The elbow belt of a desk robot needs a cover along the upper arm, 100 a year, which carries no load but knocks and lets a technician see the small pulley without taking it off. From the arm plate's outer face as z = 0 and the shoulder axis as x = 0, the plate is 72 mm deep from x = 62 and ends in a 47 mm radius about the elbow at x = 225; there the large pulley with its belt reaches 39.5 mm out and z = 21, and a 45 mm hub cap turns in the cover, ending at z = 27. The small pulley, 29 mm across, stands at x = 106.7 and reaches z = 22.5; M3 inserts for the cover sit in lugs at x = 76 and 150, z = 5, with outer faces at y = ±33.45, and a half ring of 44.3 mm radius on the plate locates the elbow end.

Only knocks load this shell, so 2.5 mm of PETG is enough. It follows the plate's outline and ends at z = 27, flush with the hub cap. Inside, that leaves 3.5 mm above the large pulley and 5 mm round the belt at the elbow's end. The gap is least at x = 193, where the cover narrows and its rounded edge passes 1.4 mm from the belt's upper edge.

The cap turns in a 47 mm hole with 1 mm of clearance. Fourteen slots of 3.5 x 19.5 mm, in two rows about x = 107.5, show the small pulley and how the belt sits on it. One open window of the same 39.5 x 42 mm would show more, but let a finger into the running belt and pulley, which stands only 4.5 mm below the outer face, and a rule to stop the arm first doesn't keep a hand out. For slots up to 4 mm wide, ISO 13857 asks for only 2 mm to the danger, so these keep a fingertip clear. The bars between them are 2.5 mm wide, and a 3 mm bar along the middle keeps them from being pushed apart.

Four countersunk M3 screws enter from the sides, where their heads lie flush. The half ring fits inside the shell with 0.2 mm of play and keeps the elbow end, which has no screws, from shifting sideways. Only the shell's own stiffness, from the screws at x = 150 on, holds that end down on the plate.

The outer edges are rounded to 11 mm, and to 17 mm at the shoulder end. It prints on its outer face, with supports under that round edge.

The part in build123d (millimetres):

```python
"""Arm belt cover. Slots show the motor's pulley; the elbow's hub stands flush in the round hole.
Here z is measured from the arm's centre line, so the plate's outer face lies at z = 43."""

from collections import namedtuple
from functools import cache
from build123d import *

UPPER_ARM = 225
CLEARANCE = {3: 3.4, 4: 4.5, 5: 5.5, 6: 6.6}
CAP_HEAD = {3: 5.5, 4: 7, 5: 8.5, 6: 10}  # ISO 4762
SIDE_PLATE = 10
COVER_WALL = 2.5
LUG_HEIGHT = 10
ARM_DEPTH, ARM_START, ELBOW_R, ARM_BLEND = 36, 62, 47, 100  # depths are from the centre line
BEAM_HALF = 33
BEAM_END = 162
ARM_HALF = 70
ARM_EDGE, ARM_END_R, ARM_CORNER = 11, 17, 6
VIEW_X, VIEW_Y, VIEW_PITCH, VIEW_SLOT, VIEW_CORNER = 107.5, 11.25, 6, (3.5, 19.5), 1.5  # two rows of slots over the motor's pulley
ELBOW_CAP_D = 45
ARM_SEAM = BEAM_HALF + SIDE_PLATE
Screws = namedtuple("Screws", "standard d length grip places")


def facing(point, way):
    return Location(Plane(origin=point, z_dir=way))


def grid(xs, ys):
    return [(x, y) for x in xs for y in ys]


def both(size):
    return (-size, size)


def head_d(standard, d):
    return {"ISO4762": CAP_HEAD.get(d), "ISO7380": 1.9 * d, "ISO10642": 2.24 * d, "ISO4026": d}[standard]


ARM_COVER_SCREWS = Screws("ISO10642", 3, 8, COVER_WALL + 0.05, [facing((x, s * ARM_DEPTH, ARM_SEAM + LUG_HEIGHT / 2), (0, s, 0)) for x, s in grid((76, 150), both(1))])
CUT, KEEP = Mode.SUBTRACT, Mode.INTERSECT
UPRIGHT = (Align.CENTER, Align.CENTER, Align.MIN)


def disc(d, z0, z1, spots=((0, 0),), mode=Mode.ADD):
    with Locations(*[(x, y, z0) for x, y in spots]):
        Cylinder(d / 2, z1 - z0, align=UPRIGHT, mode=mode)


def hole(d, z0, z1, spots=((0, 0),)):
    disc(d, z0, z1, spots, CUT)


def block(x0, x1, y0, y1, z0, z1, mode=Mode.ADD):
    with Locations((x0, y0, z0)):
        Box(x1 - x0, y1 - y0, z1 - z0, align=Align.MIN, mode=mode)


def bore(places, d, z0, z1, mode=CUT):
    """A round hole (or boss) along the z of each place."""
    with Locations(*[p * Pos(0, 0, z0) for p in places]):
        Cylinder(d / 2, z1 - z0, align=UPRIGHT, mode=mode)


def layer(sketch, z0, z1, mode=Mode.ADD, place=Pos()):
    extrude(place * Pos(0, 0, z0) * sketch, z1 - z0, dir=place.z_axis.direction, mode=mode)


def turned(profile, place=Pos(), mode=Mode.ADD):
    """A body of revolution from (radius, z) corners, about the z of a place."""
    with BuildSketch(Plane(place * Rot(90, 0, 0))) as section:
        Polygon(*profile, align=None)
    revolve(section.sketch, Axis(place), mode=mode)


def corners(sketch, where):
    return [v for v in sketch.vertices() if where(v.X, v.Y)]


def top_edges(part):
    return part.faces().sort_by(Axis.Z)[-1].outer_wire().edges()


def screw_holes(screws, room=0, frame=Pos(), series=CLEARANCE):
    """Clearance holes, with room for the heads above them."""
    places, head = [frame * p for p in screws.places], head_d(screws.standard, screws.d)
    bore(places, series[screws.d], -screws.grip - 0.5, 0.5)
    if screws.standard == "ISO10642":
        for place in places:
            turned([(0, -head / 2), (head / 2, 0), (head / 2, 1), (0, 1)], place, CUT)
    elif room:
        bore(places, head + 0.8, 0, room)


def rounded_box(length, depth, radius, at=(0, 0)):
    with BuildSketch() as outline:
        with Locations(at):
            RectangleRounded(length, depth, radius)
    return outline.sketch


def arm_outline(inset=0, start=ARM_START):
    """A straight bar that swells into the elbow."""
    with BuildSketch() as outline:
        with Locations((start + inset, 0)):
            Rectangle(UPPER_ARM - start - inset, 2 * (ARM_DEPTH - inset), align=(Align.MIN, Align.CENTER))
        with Locations((UPPER_ARM, 0)):
            Circle(ELBOW_R - inset)
        fillet(corners(outline, lambda x, y: BEAM_END < x < UPPER_ARM), ARM_BLEND + inset)
        fillet(corners(outline, lambda x, y: x < ARM_START + ARM_CORNER), ARM_CORNER - inset)
    return outline.sketch


@cache
def arm_skin(inset=0):
    """The cover on the +z side: round edges, and a rounder end at the shoulder."""
    top, start = ARM_HALF - inset, ARM_START + inset
    with BuildPart() as skin:
        layer(arm_outline(inset, start=0), ARM_SEAM, top)
        block(0, ARM_START / 2, -ELBOW_R, ELBOW_R, 0, ARM_HALF, CUT)
        fillet([e for e in top_edges(skin) if e.center().X > ARM_START], ARM_EDGE - inset)
        with BuildSketch(Plane.XZ) as side_view:
            with Locations((start, 0)):
                Rectangle(2 * UPPER_ARM, top, align=Align.MIN)
            fillet(corners(side_view, lambda x, y: x < UPPER_ARM and y > 1), ARM_END_R - inset)
        extrude(amount=ELBOW_R + 1, both=True, mode=KEEP)
        layer(arm_outline(inset), 0, ARM_HALF + 1, KEEP)
    return skin.part


@cache
def arm_cover():
    with BuildPart() as cover:
        add(arm_skin())
        add(arm_skin(COVER_WALL), mode=CUT)
        screw_holes(ARM_COVER_SCREWS)
    return cover.part


with BuildPart() as cover:
    add(arm_cover())
    for spot in grid([VIEW_X + VIEW_PITCH * k for k in range(-3, 4)], both(VIEW_Y)):  # too narrow for a finger
        layer(rounded_box(*VIEW_SLOT, VIEW_CORNER, spot), ARM_SEAM, ARM_HALF, CUT)
    hole(ELBOW_CAP_D + 2, ARM_SEAM, ARM_HALF, [(UPPER_ARM, 0)])

result = cover.part
```
